A coding station's board and the tower behind it are separate, and this piece ties them together at table level, as the tower's only foot, once per station, 20,000 times a year. With the datum on the table below the middle of the 0.2 mm gap between board and tower, the board's rim lies at 8 mm height and accepts 10.4 mm studs, 2.4 mm high, at x = ±8 mm and 8 and 24 mm forward; the tower's 31.8 mm square lowest brick accepts the same studs at the same height, 8 and 24 mm to the rear, and the board's feet leave 96 mm of width. A child may lean on the tower's button with 100 N, as far as 26.9 mm behind the datum, without tipping the station, and the underside should also fit such studs in free play.

Two rows of studs under the board and two under the tower make this a 2 x 4 plate, 31.8 x 63.8 x 8 mm. Its rear rim reaches 31.9 mm behind the datum, 5 mm beyond the worst upright press, so that press closes the joint to the table instead of tipping the tower.

It is moulded in ABS as a hollow shell with 1.5 mm walls and deck. The studs are rings with an 8.2 mm bore, which keeps their walls at 1.1 mm.

Underneath, three tubes and twelve wall ribs pinch any studs of the system with 0.05 mm interference. They end 0.2 mm above the rim, so the plate stands on its rim. Draft is 0.5°, except on the studs and the ribs' lowest 2.2 mm, which stand plumb: over a stud's height it would take 0.04 mm off the diameter, most of the grip. The top edge is rounded by 0.6 mm.

CAD program (FreeCAD, mm):

```python
"""Tower link."""

import math
import FreeCAD as App
import Part
from FreeCAD import Vector

PITCH = 16
GAP = 0.2  # every outline is this much under its grid size
CORNER_R = (PITCH - GAP) / 2
PLATE_H = 8
EDGE_R = 0.6
STUD_D = 10.4
STUD_BORE = 8.2
STUD_H = 2.4
STUD_EDGE_R = 0.3
EASE = 0.15  # broken edges
DRAFT = 0.5  # the upright faces lean by this, except the studs and the ribs' ends up to a stud's height
SLOPE = math.tan(math.radians(DRAFT))
WALL = 1.5
RIB = 1.1
GRIP = 0.05  # interference on a stud's diameter; it needs studs, ribs and tubes tuned in their tools to 0.01
GRIP_Z = 0.2  # tubes and ribs end this far above the rim
LEAD_IN = 0.3
ROOT_R = 0.4  # inside corners
TUBE_D = PITCH * math.sqrt(2) - STUD_D  # before its grip


def outline(columns, rows, inset=0, z=0):
    """Plan of a block on the stud grid: a rounded rectangle."""
    width, length, radius = columns * PITCH - GAP - 2 * inset, rows * PITCH - GAP - 2 * inset, CORNER_R - inset
    x, y = width / 2, length / 2
    cx, cy = x - radius, y - radius
    mx, my = cx + radius * math.sqrt(0.5), cy + radius * math.sqrt(0.5)
    return Part.Wire([
        Part.LineSegment(Vector(x, -cy, z), Vector(x, cy, z)).toShape(),
        Part.Arc(Vector(x, cy, z), Vector(mx, my, z), Vector(cx, y, z)).toShape(),
        Part.LineSegment(Vector(cx, y, z), Vector(-cx, y, z)).toShape(),
        Part.Arc(Vector(-cx, y, z), Vector(-mx, my, z), Vector(-x, cy, z)).toShape(),
        Part.LineSegment(Vector(-x, cy, z), Vector(-x, -cy, z)).toShape(),
        Part.Arc(Vector(-x, -cy, z), Vector(-mx, -my, z), Vector(-cx, -y, z)).toShape(),
        Part.LineSegment(Vector(-cx, -y, z), Vector(cx, -y, z)).toShape(),
        Part.Arc(Vector(cx, -y, z), Vector(mx, -my, z), Vector(x, -cy, z)).toShape(),
    ])


def drafted_block(columns, rows, depth, inset=0):
    """A block that narrows upward by the draft."""
    return Part.makeLoft([outline(columns, rows, inset), outline(columns, rows, inset + depth * SLOPE, depth)], True, True)


def edges_at(shape, z):
    """The edges that lie level at z."""
    return [e for e in shape.Edges if abs(e.CenterOfMass.z - z) < 1e-4]


def stud():
    ring = Part.makeCylinder(STUD_D / 2, STUD_H)
    ring = ring.makeFillet(STUD_EDGE_R, edges_at(ring, STUD_H))
    ring = ring.cut(Part.makeCylinder(STUD_BORE / 2, STUD_H))
    mouth = min(edges_at(ring, STUD_H), key=lambda e: e.Length)
    return ring.makeChamfer(EASE, [mouth])


def grip_post(diameter, top):
    """The outside of a tube between studs, with a lead-in; the draft tightens it as a stud goes in."""
    r = diameter / 2
    root = r + (top - ROOT_R - GRIP_Z - LEAD_IN) * SLOPE
    start, end = Vector(root, 0, top - ROOT_R), Vector(root + ROOT_R, 0, top)
    middle = Vector(root + ROOT_R * (1 - math.sqrt(0.5)), 0, top - ROOT_R * (1 - math.sqrt(0.5)))
    side = Part.makePolygon([
        Vector(0, 0, top),
        Vector(0, 0, GRIP_Z),
        Vector(r - LEAD_IN, 0, GRIP_Z),
        Vector(r, 0, GRIP_Z + LEAD_IN),
        start,
    ])
    profile = Part.Wire(side.Edges + [
        Part.Arc(start, middle, end).toShape(),
        Part.LineSegment(end, Vector(0, 0, top)).toShape(),
    ])
    return Part.Face(profile).revolve(Vector(0, 0, 0), Vector(0, 0, 1), 360)


def hollow(room, depth):
    """The room that a core leaves: drafted, and rounded at its end."""
    return room.makeFillet(ROOT_R, edges_at(room, depth))


def tube_bore(diameter, depth):
    """The room in a tube: a round bore."""
    return hollow(Part.makeCone(diameter / 2, diameter / 2 - depth * SLOPE, depth), depth)


def grip_rib(grip, top):
    """A rib from the wall at +x to the stud at the origin."""
    tip, root = (STUD_D - grip) / 2, CORNER_R - WALL / 2
    foot = Part.Face(Part.makePolygon([
        Vector(tip + LEAD_IN, -RIB / 2, GRIP_Z),
        Vector(root, -RIB / 2, GRIP_Z),
        Vector(root, -RIB / 2, STUD_H),
        Vector(tip, -RIB / 2, STUD_H),
        Vector(tip, -RIB / 2, GRIP_Z + LEAD_IN),
        Vector(tip + LEAD_IN, -RIB / 2, GRIP_Z),
    ])).extrude(Vector(0, RIB, 0))
    sections = []
    for z in (STUD_H, top):
        lean = (z - STUD_H) * SLOPE
        x1, x2, y = tip - lean, root + lean, RIB / 2 + lean
        sections.append(Part.makePolygon([
            Vector(x1, -y, z), Vector(x2, -y, z), Vector(x2, y, z), Vector(x1, y, z), Vector(x1, -y, z),
        ]))
    return foot.fuse(Part.makeLoft(sections, True, True)).removeSplitter()


def grid(count, pitch=PITCH):
    """Positions along one axis, centred on the origin."""
    return [(k - (count - 1) / 2) * pitch for k in range(count)]


def rib_places(columns, rows):
    """One place wherever a stud faces a wall."""
    xs, ys = grid(columns), grid(rows)
    sides = [((xs[-1], y), 0) for y in ys] + [((x, ys[-1]), 90) for x in xs] + [((xs[0], y), 180) for y in ys] + [((x, ys[0]), 270) for x in xs]
    return [App.Placement(Vector(*at, 0), App.Rotation(Vector(0, 0, 1), angle)) for at, angle in sides]


columns = 2
rows = 4
height = PLATE_H
deck = WALL
edge = EDGE_R
grip = GRIP

ceiling = height - deck
post = grip_post(TUBE_D + grip, ceiling)
bore = tube_bore(TUBE_D + grip - 2 * RIB, ceiling)
rib = grip_rib(grip, ceiling)

body = drafted_block(columns, rows, height)
body = body.makeFillet(edge, edges_at(body, height))
body = body.cut(hollow(drafted_block(columns, rows, ceiling, WALL), ceiling))
body = body.multiFuse([rib.transformed(place.toMatrix()) for place in rib_places(columns, rows)])

tubes = [Vector(x, y, 0) for x in grid(columns - 1) for y in grid(rows - 1)]
body = body.multiFuse([post.translated(at) for at in tubes])
for at in tubes:
    body = body.cut(bore.translated(at))

ring = stud()
body = body.multiFuse([ring.translated(Vector(x, y, height)) for x in grid(columns) for y in grid(rows)])

result = body.removeSplitter()
Part.show(result)
```
